Grip surface for one finger of a bomb disposal robot's claw. It must hold boxes, bottles and bags without slipping or scratching, at any opening up to 250 mm. Measure from the plane where the two fingers meet, and backward from the jaw's tip, which lies 2 mm short of the finger plates' tip.

- Metal jaw behind the pad: its face lies 6 mm from the plane for the first 27 mm, then slopes away to 17 mm at 51 mm back. The corner is rounded to 6 mm.
- The jaw sits between two finger plates, 24 mm apart. Their edges lie 4 mm from the plane near the tip.
- Finger hinge: 20 mm from the plane, 218 mm back. The finger swings outward to open.
- Force: 680 N on the straight face with the claw shut, rising to about 1.5 kN on the heel wide open; a quarter more at overload. Oil and fuel are likely.
- 60 a year.

A flat pad would only meet things squarely with the claw nearly shut. Once the finger swings out, its heel touches first. So the pad wraps the heel: about 25 mm of straight face, then a second face that leans back by 25 degrees. When the finger has opened 25 degrees, that heel face stands parallel to its opposite, about 165 mm apart, and lies flat on a wide box. Wider boxes, up to 250 mm, would bear on a plain heel face only with their inner edge: at the claw's full 39 degrees it has turned 14 degrees past parallel. A box would then need a friction of 0.26 to stay, and one of the full 250 mm, whose edge would meet the rounded corner between the two faces, about 0.4; oil may take that away. So the heel is cut into four treads, each 6.7 mm long over its rounded corners, that lean back by 39 degrees. The first begins at the larger rounding below the straight face, and has only 4 mm of flat. At full opening they stand parallel to the box's sides, the first pair 250 mm apart, and the squeeze doesn't push the box out. Their crests lie in the 25 degree face, and carry the box at 165 mm. Grip an oily box of the full 250 mm on a trial pair before the pads are made in number: the first tread's flat then takes about 1.5 kN, some 17 MPa, and a quarter more at overload. If it folds, or lets the box down on the plates, the rubber must be harder.

The rubber is 6 mm thick on the face and nearly as thick at the heel's crests; in the notches between them 4 mm are left. It reaches the meeting plane, 4 mm proud of the finger plates, and in the notches it still stands 2 mm proud, so along the pad rubber touches before metal. At 22 mm wide it has 1 mm of room on each side between the plates. With the claw shut, 680 N presses on the straight face with about 1.2 MPa.

Behind the pad the plates are bare. With the finger open 25 degrees, their edges stand inward of the heel face from about 85 mm back, and scratch a box that reaches so deep. Wide boxes must be held by the pads alone, no more than 50 mm deep.

NBR withstands oil and fuel. The profile is the same across the width, so the pad is cut from slab without a mould and glued to the jaw.

The model, in build123d:

```python
"""Jaw pad. x runs outward from the plane where the fingers meet, z toward the tip.

The jaw's tip, from which the brief measures, lies at z = 598; TIP_Z is the finger plates' tip.
"""

import math
from functools import cache
from build123d import *

TIP_Z = 600
PAD_WIDE = 22
JAW_FACE = [(6, TIP_Z - 2), (6, 571, 6), (17, 547)]  # the pad wraps its heel and stands 4 proud of the plates, so that open fingers grip with rubber too
# Four treads, parallel to a box's sides when the claw is wide open; their crests lean back by 25 degrees
HEEL = [(2.925 * k + x, 569.7 - 6.275 * k - z, r) for k in (3, 2, 1, 0) for x, z, r in ((4.26, 5.18, 0.5), (0, 0, 0.5 if k else 6))]


def outline(*points):
    """A closed outline through corners (x, y) or (x, y, radius)."""
    ends, edges = [], []
    for before, corner, after in zip(points[-1:] + points[:-1], points, points[1:] + points[:1]):
        at, size = Vector(corner[:2]), corner[2] if len(corner) > 2 else 0
        a, b = (Vector(before[:2]) - at).normalized(), (Vector(after[:2]) - at).normalized()
        half = math.radians(a.get_angle(b)) / 2
        back = size / math.tan(half) if size > 0 else -size
        ends.append((at + a * back, at + b * back))
        if size > 0:
            edges.append(Edge.make_three_point_arc(ends[-1][0], at + (a + b).normalized() * (size / math.sin(half) - size), ends[-1][1]))
        elif size < 0:
            edges.append(Edge.make_line(*ends[-1]))
    edges += [Edge.make_line(p[1], q[0]) for p, q in zip(ends, ends[1:] + ends[:1]) if (p[1] - q[0]).length > 1e-6]
    face = Face(Wire.combine(edges)[0])
    return face if face.normal_at().Z > 0 else -face


@cache
def make_jaw_pad():
    with BuildPart() as pad:
        with BuildSketch(Plane.XZ):
            add(outline(*JAW_FACE, *HEEL, (0, TIP_Z - 2, 1)))
        extrude(amount=PAD_WIDE / 2, both=True)
    return pad.part


result = make_jaw_pad()
```
